A relay socket hooks over the top of a 35 mm rail; this sliding piece locks it at the bottom. Millimetres: x from the midplane, y from the socket's lower end, z from its back.
- Rail lip: edge at y 15.3, z 2.5 to 3.5. Rocking the socket on must push the latch aside.
- Track: side walls at x ±10.8, floor at z 3.5. Keepers cover x 9.8 to 10.8 up to z 1.7, at y 2.4 to 4.6 and 9 to 13.8. The track's walls begin at y 1.2.
- Spring: diameter 2.4, 13 long when free, 2.26 N/mm. It lies at z 2.2 and seats at y 3.2 on a lug 2.2 wide, which fills z 1.8 to 3.5.
- Fixed stops: x ±3.4 to 6.9, y 0 to 1.1, z above 1.7.
- A screwdriver at the lower end frees it with under 30 N and may pull with 50 N.
- It must stay in the track before the stops are fitted.
- 500,000 a year.

Sliding in a track and flexing once at assembly both suit acetal, injection moulded between two mould halves.

The nose has a ramp of about 45°, so the rail's lip drives the latch down as the socket is rocked on. Its shoulder, at y 15.7 when free, stands 0.4 mm into the rail's space and presses on the edge; beyond it the nose reaches 1.2 mm behind the lip. A small bevel leads it in.

The spring's pocket leaves 10 mm at rest, so the force starts at 3 × 2.26 = 6.8 N. Two pockets round the fixed stops allow 2.2 mm of travel, where it reaches 11.7 N.

The tail projects 2.5 mm and has a slot 4 mm wide for the screwdriver. The groove that passes the lug thins the bar there to 1.4 × 1.6 mm: at 50 N it sees 25/0.52 = 48 MPa if its ends are held stiffly, so that load is to be tested.

Two side arms, 1.3 mm thick, carry 0.7 mm barbs that hold the latch in its track until the stops take over.

The model, in build123d:

```python
"""Rail latch."""

from build123d import *

DRAFT = 0.5
PLAY = 0.1
SLIDE_PLAY = 0.2
LEFT, RIGHT = SIDES = (-1, 1)
FACE_T = 1.5
WALL = 1
RAIL_Y = 15
RAIL_FLOOR = 3.5
PLATE_T = 1.2
PLATE_END = 1.2
TRACK_HALF = 10.8
LUG_W, LUG_Y, LUG_Z = 2.2, 3.2, 1.8
LATCH_HALF, LATCH_TAIL, NOSE_REACH, NOSE_SLOT = 9.6, 2.5, 1.9, 1.15
NOSE_BEVEL_L, NOSE_BEVEL_H = 0.5, 0.3  # leads the nose behind the rail's lip, wherever the latch lies in its play
NOSE_Z = RAIL_FLOOR - NOSE_SLOT
LATCH_GRIP = 0.7  # its shoulder stands into the recess, so that the spring clamps the rail's edge
LATCH_TRAVEL = 2.2
TOOTH_T = PLATE_END - PLAY
LATCH_BACK, RUNNER_Z, LATCH_FRONT = PLAY, 1.8, RAIL_FLOOR - SLIDE_PLAY
STEM_HALF, ARM_T, ARM_ROOT, ARM_TIP, BARB = 8.3, 1.3, 10, -0.3, 0.7
BARB_Y = PLATE_END - 0.3  # the barbs hold the latch only until the teeth take over
RUNNER_X = TRACK_HALF - SLIDE_PLAY
BARB_X = RUNNER_X + BARB
PRY_W, PRY_Y = 4, (-1.1, 0.1)  # screwdriver slot
SPRING_D = 2.4
SPRING_FITTED = 10
SPRING_Z = 2.2
SPRING_FLOOR = SPRING_Z - SPRING_D / 2


def on(side, *xs):
    return [side * x for x in xs]


def about(middle, size):
    return middle - size / 2, middle + size / 2


def span(us, vs, radius=0, mode=Mode.ADD):
    """A rectangle between two pairs of coordinates."""
    size = abs(us[1] - us[0]), abs(vs[1] - vs[0])
    with Locations((sum(us) / 2, sum(vs) / 2)):
        RectangleRounded(*size, radius, mode=mode) if radius else Rectangle(*size, mode=mode)


def drafted(sketch, way, mode=Mode.ADD, angle=DRAFT):
    """Extrudes a sketch along a vector, narrowing by the draft."""
    for face in sketch.faces():
        prism = Solid.extrude(face, way)
        walls = prism.faces().filter_by(Axis((0, 0, 0), way), reverse=True)
        add(prism.draft(walls, Plane(face.center(), z_dir=way), angle), mode=mode)


def block(xs, ys, root, tip, mode=Mode.ADD):
    """A drafted block or pocket from z = root to z = tip."""
    with BuildSketch(Plane.XY.offset(root)) as plan:
        span(xs, ys)
    drafted(plan.sketch, (0, 0, tip - root), mode)


bar, stop, spring_end = PRY_Y[0], TOOTH_T + LATCH_TRAVEL, LUG_Y + SPRING_FITTED
tail = [(LATCH_HALF, -LATCH_TAIL), (LATCH_HALF, bar), (STEM_HALF, bar), (STEM_HALF, ARM_ROOT)]
stem = tail + [(LATCH_HALF, ARM_ROOT), (LATCH_HALF, RAIL_Y)]
barbed = tail + [(RUNNER_X - ARM_T, ARM_ROOT), (RUNNER_X - ARM_T, ARM_TIP), (RUNNER_X, ARM_TIP), (BARB_X, BARB_Y),
                 (RUNNER_X, BARB_Y), (RUNNER_X, RAIL_Y)]
with BuildPart() as latch:
    # In front the barbed arms and the runners, behind them the stem alone
    for half, z in ((barbed, LATCH_FRONT), (stem, LATCH_BACK)):
        with BuildSketch(Plane.XY.offset(RUNNER_Z)) as plan:
            Polygon(*half, *[(-x, y) for x, y in half[::-1]], align=None)
            span(about(0, PRY_W), PRY_Y, mode=Mode.SUBTRACT)
        drafted(plan.sketch, (0, 0, z - RUNNER_Z))
    with BuildSketch(Plane.YZ) as nose:
        tip, shoulder, root = RAIL_Y + NOSE_REACH, RAIL_Y + LATCH_GRIP, RAIL_Y - PLAY
        Polygon((root, LATCH_BACK), (RAIL_Y, LATCH_BACK), (tip, NOSE_Z - NOSE_BEVEL_H), (tip - NOSE_BEVEL_L, NOSE_Z), (shoulder, NOSE_Z),
                (shoulder, LATCH_FRONT), (root, LATCH_FRONT), align=None)
    extrude(nose.sketch, amount=LATCH_HALF - PLAY, both=True)
    # The spring's pocket, the groove that passes the lug, the pockets of the stop teeth and two cored ones
    block(about(0, SPRING_D + 2 * SLIDE_PLAY), (LUG_Y - WALL, spring_end), LATCH_FRONT, SPRING_FLOOR, Mode.SUBTRACT)
    block(about(0, LUG_W + 2 * SLIDE_PLAY), (-LATCH_TAIL - WALL, LUG_Y), LATCH_FRONT, LUG_Z - PLAY, Mode.SUBTRACT)
    for side in SIDES:
        for ys in ((0, stop), (stop + FACE_T, RAIL_Y - WALL)):
            block(on(side, PRY_W / 2 + WALL, STEM_HALF - WALL), ys, LATCH_FRONT, LATCH_BACK + PLATE_T, Mode.SUBTRACT)

result = latch.part
```
